- Fits on the eye end of a telescope eyepiece, keeps skin and spectacles off cold metal and shades the eye from side light.
- Datum: the end face of the eyepiece's aluminium housing. Behind it is a neck 32 mm across and 5 mm long, then a shoulder where the housing is 36 mm across.
- The end face has an opening of up to 25 mm, which must stay clear.
- Owners pull it off to clean the lens and push it back on.
- It touches the face, and sees dew, sunlight and temperatures from -5 to 35 °C.
- Two go with every telescope: 6,000 a year.

Soft contact and a hold without fasteners both point to rubber. EPDM stands sunlight, damp and cold, and is moulded in one piece.

The sleeve is 5 mm long to cover the neck, and 31.2 mm inside against the neck's 32 mm. It is stretched by about 2.5 %, enough to hold and easy to pull off. Outside it is moulded to 36 mm, like the housing; stretched over the neck it grows to about 36.7 mm and stands nearly 0.4 mm proud all round, which does no harm in soft rubber.

A small inner ledge rests on the end face and sets how far the cup goes on. It narrows the opening to 29 mm, still clear of the 25 mm in the housing. In front the rim stands 4 mm proud, flares slightly inside and is bevelled outside, so that no sharp edge meets the face.

CAD program (OpenSCAD, mm):

```openscad
// Eyecup.

$fn = 96;

outline = [[15.6, -5], [18, -5], [18, 3], [17.2, 4], [15.5, 4], [14.5, 0], [15.6, 0]];

rotate_extrude()
    polygon(outline);
```
